Needed: 6,000 a year of a cover that seals the seam between two links of a robot arm.

- The seam is a groove 18 mm wide between two flat faces of Ø172. In it lies a steel clamp of Ø169, 17 mm wide, with two splits and two screw pockets 13.5 mm wide open to the outside.
- The cover closes the seam all round to IP65 against hosing and oil mist.
- In two of three places one face is a polished steel ring that turns against the cover at up to 120°/s. The cover stays with the clamp.
- A technician takes it off by hand to reach the clamp screws, and puts it back.
- It may stand at most 2 mm proud of Ø172.

The cover must grip the clamp, seal on two faces and come off by hand, so a closed elastic ring does all three. NBR stands the oil, and compression moulding suits a plain ring.

Its free bore is Ø166.6. Stretched onto the Ø169 clamp it is 1.4 % longer, which is too little. Rubber keeps its volume, so squeezing the ring from 19 to 18 mm wide makes it about 2.5 % longer by itself, with a bore of Ø170.8. Once a face turns beside it, it can creep off the clamp and stand about 2.5 mm proud, where 2 mm are allowed. It must be moulded smaller, with a bore of Ø162.5 and an outside of Ø168.5. On the clamp it is then 4 % longer, which still leaves each edge 0.3 mm of squeeze, and 1.5 % of that stretch is left to grip. With rubber of about 5 N/mm² that is a pull of 4 N, which presses the ring on the clamp with 24 N in all and, at a friction of 0.5, holds it against 12 N of drag. A turning face can drag harder than that, so the lip on the still face must be fitted dry. It is pressed just as hard as the greased one, and at a friction of 0.5 against 0.2 it holds two and a half times the drag. The ring is 3 mm thick, which bridges the clamp's pockets and leaves it about 1.5 mm proud while it lies on the clamp.

At the bore it is 19 mm wide for an 18 mm groove, so each edge is squeezed by 0.5 mm. The edges are bevelled to lips only 0.5 mm thick at their ends. Only 1 mm from its end a lip is already 2.2 mm thick, so it is squashed and does not bend. At most, 1 mm of squeeze in 19 mm presses each millimetre of edge with 0.8 N, or 420 N all round. With a greased friction of 0.2 that is 84 N of drag, or 7 Nm, 1 % of the joint's rated 720 Nm. The lip on the turning face is greased when fitted, and it is the grease that must keep wear low at 0.18 m/s. Having no split, the ring gives water no gap to enter by.

CAD program (OpenSCAD, mm):

```openscad
// Large band.

$fn = 360;

BAND_SUNK = 1.5;
BAND_PROUD = 0.3;
BAND_EDGE = 1;
// each edge of a band seals on the face beside it, and only an edge on a turning face is greased
BAND_LIP = 0.5;
BAND_SQUEEZE = 0.5;

radius = 86;
band = 18;
stretch = 1.2;

inner = radius - BAND_SUNK - stretch;
outer = radius + BAND_PROUD;
low = -BAND_SQUEEZE;
high = band + BAND_SQUEEZE;

rotate_extrude()
    polygon([
        [inner, low],
        [inner + BAND_LIP, low],
        [outer, BAND_EDGE],
        [outer, band - BAND_EDGE],
        [inner + BAND_LIP, high],
        [inner, high]
    ]);
```
